Front half of a waiter robot's body skin, from skirt to neck, over a steel frame. Datum: floor and robot axis; y rearwards.
- Back half meets it at y = 0.
- A scanner below needs a clear view up to z 342.
- Hip rib: radius 158 at z 660, cut flat at x ±153 for 3 mm strips that lap the seam inside; backs the skirt against knocks.
- Tray brackets: M5 through to frame plates whose front is at y -119; x ±56, z 822 and 874.
- Touchscreen, 245 x 165: centre (0, -110, 1042), leaning back 7 degrees; frame on M4 at ±135, ±50.
- Camera bar: on a face leaning back 43 degrees, starting 106 above the screen's centre; M3 at ±28, 24 up; lead 12 up.
- Shoulder hubs, 30 mm: y -25, z 1115. Arms' inner faces: x ±173.
- Neck collar, from z 1213.5: 90 mm bore from z 1216 up, with a 2.5 mm chamfer at 45 degrees below it.
- Painted, wiped nightly. 100 a year; no fibreglass work.

At a hundred a year, a shell 880 mm tall can't pay for an injection mould, so it is thermoformed ABS with a 3 mm wall, painted.

It has to leave its tool towards the seam, and that rules the shape. The sides have 3 degrees of draft, and even the chest's underside slopes by 8 degrees. Outer edges are rounded to 9 mm and creases to 5, since sheet won't draw into sharp corners. The neck's 45-degree step is too short for these radii, but sheet couldn't follow it sharp either: its outer edge has a radius of 5 mm, which leaves 2 on the inside of the wall, and its crease one of 2 mm, which still clears the collar.

The skirt is half a body of revolution, 162 mm in radius at the hips. Its inside clears the rib by 1 mm, so a knock lands on steel; at the rib's flats the gap grows to 6 mm at the seam, and the lap strip fills half of that. The waist has a flat front for the tray brackets. The chest is 344 mm wide at the seam, and with the draft it passes the arms about 2 mm away on each side. The neck ends in an 89 mm stub that the collar slips over.

Openings are cut after forming. The screen's window is 249 x 169, 2 mm clear all round, and the shoulder holes are 33 mm.

The part in build123d (millimetres):

```python
"""Body front."""

import functools
import math
from build123d import *

WALL = 3
BACK_WALL = 3.1
DRAFT = 3
EDGE_R, BLEND_R = 9, 5
STEP_EDGE_R, STEP_BLEND_R = 5, 2  # the neck's step is too short for the larger radii
SHELL_GAP = 0.2  # body, head and arms have a seam between two formed halves
COVER_GAP = 1
SLOT_Z = 305
HEM_Z = 348
SKIRT_R, HIP_R, HIP_Z = 130, 162, 660
SKIRT_OUTLINE = [(SKIRT_R, 290), (SKIRT_R, 335), (SKIRT_R, 380), (134, 460), (146, 545), (158, 612), (HIP_R, HIP_Z), (155, 714), (133, 765), (100, 801), (50, 828), (0, 835)]
WAIST_W, WAIST_Z, WAIST_FLARE = 202, 802, 34
WAIST_FRONT, WAIST_FLAT, WAIST_FACET = 122, 142, 35
WAIST_FROM_Z, WAIST_TO_Z, WAIST_TOP_W = 736, 936, 324
CHEST_W, CHEST_Z, CHEST_UNDERCUT = 344, 896, 8
CHEST_TOP_Z, CHEST_SADDLE_R = 1204, 1500
SHOULDER_EDGE_Z, SHOULDER_SLOPE = 1191, 27
SCREEN_Y, SCREEN_Z, SCREEN_TILT = -110, 1042, 7
BROW_UP, BROW_SLOPE = 106, 47  # the chest falls back above the screen
CHEST_BACK, WAIST_BACK, BACK_BROW_Z = 95 + BACK_WALL, 92, 1174
NECK_D = 96
NECK_Z = 1216
NECK_STUB_D = 89
NECK_STUB_H = 12
NECK_PLAY = 0.4
COLLAR_CHAMFER = 2.5
BACK_HEM_Z, BACK_NECK_Z = SLOT_Z + COVER_GAP, NECK_Z - COLLAR_CHAMFER - COVER_GAP
ARM_Y = -25
ARM_Z = 1115
CLEAR = {3: 3.4, 4: 4.5, 5: 5.5, 6: 6.6, 8: 9}
BEZEL_HOLES = (135, 50)
SCREEN_WINDOW = (249, 169)
BAR_SCREWS = (28, 24)
BAR_WAY = 12
BAR_WAY_D = 12
SHOULDER_HOLE = 33
BRACKET_X = 56
BRACKET_HOLES = (822, 874)


def sin(degrees):
    return math.sin(math.radians(degrees))


def cos(degrees):
    return math.cos(math.radians(degrees))


def tan(degrees):
    return math.tan(math.radians(degrees))


def corners(x, y):
    return [(x, y), (-x, y), (-x, -y), (x, -y)]


def frame(origin, z_dir, x_dir=None):
    return Plane(origin, x_dir=x_dir, z_dir=z_dir).location


def over(points, z=0.0, flip=False):
    return [Location((x, y, z), (180 * flip, 0, 0)) for x, y in points]


def smooth(outline, inset=0.0, steps=32):
    """Points (r, z) on the smooth curve through an outline, run on a step below it, and moved inward by inset."""
    (r0, z0), (r1, z1) = outline[:2]
    outline = [(2 * r0 - r1, 2 * z0 - z1), *outline]
    ways = [Vector(*outline[1]) - Vector(*outline[0]), Vector(-1, 0)] if outline[-1][0] == 0 else None
    curve = Edge.make_spline([Vector(*p) for p in outline], tangents=ways and [w.normalized() for w in ways])
    points = [curve @ (k / steps) + (curve % (k / steps)).rotate(Axis.Z, 90) * inset for k in range(steps + 1)]
    return [(round(p.X, 6), p.Y) for p in points]


def turned(outline, inset, low, high=None, arc=180):
    """The body of revolution of an outline from height low up; the half toward -y unless arc is 360."""
    points = smooth(outline, inset)
    with BuildPart() as body:
        with BuildSketch(Plane.XZ):
            with BuildLine():
                Spline(*points)
                Polyline(*dict.fromkeys([points[-1], (0, points[-1][1]), (0, points[0][1]), points[0]]))
            make_face()
            split(bisect_by=Plane((0, low, 0), z_dir=(0, 1, 0)))
            if high is not None:
                split(bisect_by=Plane((0, high, 0), z_dir=(0, -1, 0)))
        revolve(axis=-Axis.Z, revolution_arc=arc)
    return body.part


def stub(d, start, step, stub_d, end, inset):
    """Half a round boss along z that narrows at 45 degrees, with rounded bends, to a thinner stub, from step up to end."""
    r, stub_r, step = d / 2 - inset, stub_d / 2 - inset, step - inset * tan(22.5)
    with BuildPart() as boss:
        with BuildSketch(Plane.XZ) as section:
            Polygon(*dict.fromkeys([(0, start), (r, start), (r, step - r + stub_r), (stub_r, step), (stub_r, end), (0, end)]), align=None)
            if stub_r < r:
                fillet(section.vertices().sort_by_distance(Vector(r, step - r + stub_r))[0], STEP_EDGE_R - inset)
                fillet(section.vertices().sort_by_distance(Vector(stub_r, step))[0], STEP_BLEND_R + inset)
        revolve(axis=-Axis.Z, revolution_arc=180)
    return boss.part


def faceted(faces, inset, saddle=False):
    """A block toward -y, bounded by faces (a point, the outward normal) and their mirror images, with rounded edges."""
    with BuildPart() as block:
        with Locations((0, 20, WAIST_Z)):
            Box(2 * CHEST_W, 2 * WAIST_FRONT, 3 * CHEST_W, align=(Align.CENTER, Align.MAX, Align.CENTER))
        for point, normal in faces:
            for side in (1, -1) if normal[0] else (1,):
                plane = Plane((side * point[0], *point[1:]), z_dir=(side * normal[0], *normal[1:]))
                split(bisect_by=plane.offset(-inset), keep=Keep.BOTTOM)
        if saddle:
            with Locations(Location((0, 0, CHEST_TOP_Z), (DRAFT, 0, 0)) * Location((0, 0, CHEST_SADDLE_R), (90, 0, 0))):
                Cylinder(CHEST_SADDLE_R + inset, CHEST_W, mode=Mode.SUBTRACT)
        fillet([e for e in block.edges() if e.center().Y < 19], EDGE_R - inset)
        split(bisect_by=Plane.XZ)
    return block.part


def blended(half, inset):
    """Rounds the creases where the forms of a half shell run into each other."""
    body, normals = half.solid(), {}
    for face in body.faces():
        for edge in face.edges():
            normals.setdefault(edge, []).append(face.normal_at(edge @ 0.5))
    creases = [edge for edge, (a, *_, b) in normals.items()
               if edge.geom_type != GeomType.CIRCLE and a.get_angle(b) > 5 and body.is_inside(edge @ 0.5 + (a - b).normalized() * 0.3) and abs((edge @ 0.5).Y) > 0.01]
    return body.fillet(BLEND_R + inset, creases)


SCREEN = Plane((0, SCREEN_Y, SCREEN_Z), x_dir=(1, 0, 0), z_dir=(0, -cos(SCREEN_TILT), sin(SCREEN_TILT)))
BROW = Plane(SCREEN.from_local_coords((0, BROW_UP, 0)), x_dir=(1, 0, 0), z_dir=(0, -sin(BROW_SLOPE), cos(BROW_SLOPE)))


@functools.cache
def torso_forms(front, inset, past=0):
    """One half of skirt, waist, chest and neck as a solid toward -y; past runs it on beyond hem and neck."""
    lean = -tan(DRAFT)
    depth = WAIST_FRONT if front else WAIST_BACK
    waist = [((0, -depth, 0), (0, -1, 0)),
             ((WAIST_FLAT / 2, -depth, 0), (sin(WAIST_FACET), -cos(WAIST_FACET), 0)),
             ((WAIST_W / 2, 0, WAIST_Z), (cos(WAIST_FLARE), lean, -sin(WAIST_FLARE))),
             ((WAIST_TOP_W / 2, 0, 0), (1, lean, 0)),
             ((0, 0, WAIST_FROM_Z), (0, 0, -1)),
             ((0, 0, WAIST_TO_Z), (0, 0, 1))]
    chest = [((CHEST_W / 2, 0, 0), (1, lean, 0)),
             ((0, 0, CHEST_Z), (0, -sin(CHEST_UNDERCUT), -cos(CHEST_UNDERCUT))),
             ((CHEST_W / 2, 0, SHOULDER_EDGE_Z), (sin(SHOULDER_SLOPE), lean, cos(SHOULDER_SLOPE)))]
    if front:
        chest += [(tuple(SCREEN.origin), tuple(SCREEN.z_dir)), (tuple(BROW.origin), tuple(BROW.z_dir))]
    else:
        chest += [((0, -CHEST_BACK, 0), (0, -1, 0)), ((0, -CHEST_BACK, BACK_BROW_Z), tuple(BROW.z_dir))]
    parts = [turned(SKIRT_OUTLINE, inset, (HEM_Z if front else BACK_HEM_Z) - past),
             faceted(waist, inset),
             faceted(chest, inset, saddle=True),
             stub(NECK_D, ARM_Z, NECK_Z + NECK_PLAY, NECK_STUB_D, NECK_Z + NECK_STUB_H + past, inset) if front else
             stub(NECK_D, ARM_Z, BACK_BROW_Z, NECK_D, BACK_NECK_Z + past, inset)]
    with BuildPart() as half:
        for part in parts:
            add(part)
    return half.part


@functools.cache
def torso(front, inset, past=0):
    return blended(torso_forms(front, inset, past), inset)


BRACKET_SCREWS = [frame((side * BRACKET_X, -WAIST_FRONT, z), (0, -1, 0)) for side in (1, -1) for z in BRACKET_HOLES]
BAR_SCREWS_AT = [BROW.location * Pos(side * BAR_SCREWS[0], BAR_SCREWS[1]) for side in (1, -1)]
BODY_SEAM = Plane.XZ.offset(SHELL_GAP / 2)


def body_window(size, radius, z):
    with BuildSketch() as window:
        with Locations((0, z)):
            RectangleRounded(*size, radius)
    return window.sketch


FRONT_HOLES = [*[(place, CLEAR[5]) for place in BRACKET_SCREWS],
               *[(SCREEN.location * place, CLEAR[4]) for place in over(corners(*BEZEL_HOLES))],
               *[(place, CLEAR[3]) for place in BAR_SCREWS_AT], (BROW.location * Pos(0, BAR_WAY), BAR_WAY_D),
               *[(frame((side * CHEST_W / 2, ARM_Y, ARM_Z), (side, 0, 0)), SHOULDER_HOLE) for side in (1, -1)]]
outside = torso(True, 0)
inside = torso(True, WALL, 1)
holes = FRONT_HOLES
windows = [(Plane.XZ * body_window(SCREEN_WINDOW, 5, SCREEN_Z), HIP_R)]
seam = BODY_SEAM

with BuildPart() as part:
    add(outside)
    add(inside, mode=Mode.SUBTRACT)
    if seam:
        split(bisect_by=seam)
    for place, d in holes:
        with Locations(place):
            Cylinder(d / 2, 8 * WALL, rotation=(0, 0, 90), mode=Mode.SUBTRACT)
    for window, depth in windows:
        extrude(window, amount=depth, mode=Mode.SUBTRACT)

result = part.part
```
